The control box of a mould carrier stands on a 40 mm square steel post, and we need the piece between them. Take the post's centre as datum.

The box has four M6 nuts in its floor, at x = -46 and +16 and y = -38 and +38. A conduit gland comes down through the floor at x = -40, y = 0. Its hexagon is 32 mm across flats, with the flats facing the post, and 37 mm across corners. It must stay clear and be fittable with the box in place.

The box weighs about 4 kg. Somebody hitting the stop button pushes it with perhaps 200 N in the y direction, 198 mm above its floor. The screws go in from below. One per carrier, 120 a year, indoors.

Four nuts around a narrow post call for a flat top plate: 80 x 94 x 8 mm in S235, laser cut, drilled and welded to the post. Its centre is 15 mm from the post's, under the middle of the nut pattern. The 6.6 mm holes have their centres 9 mm from the edges, and the screw heads clear the post.

A notch 33 x 44 mm, open to the edge, lets the gland pass with 2 mm towards the post and 3.5 mm at its corners. The gland reaches 1 mm past the plate's edge, so the notch has to be open there.

A 200 N push gives 40 N m, or 520 N on one pair of screws, 18 mm outside the post. Where the notch leaves 47 mm of plate, that is 19 MPa. All corners have a 5 mm radius.

CAD program (CadQuery, mm):

```python
"""Box seat. The origin is the middle of the plate's underside; the post's centre is at x = 15, y = 0."""

import cadquery as cq

M6_CLEAR = 6.6
BOX_SEAT_L, BOX_SEAT_W, BOX_SEAT_T, BOX_PITCH, GLAND_NOTCH = 80, 94, 8, (62, 76), (33, 44)

notch = cq.Workplane("XY", origin=(-BOX_SEAT_L / 2, 0, 0)).box(
    *GLAND_NOTCH, BOX_SEAT_T, centered=(False, True, False)
)

top = (
    cq.Workplane("XY")
    .box(BOX_SEAT_L, BOX_SEAT_W, BOX_SEAT_T, centered=(True, True, False))
    .cut(notch)
    .edges("|Z")
    .fillet(5)
    .faces(">Z")
    .workplane(origin=(0, 0, 0))
    .rarray(*BOX_PITCH, 2, 2)
    .hole(M6_CLEAR)
)

result = top
```
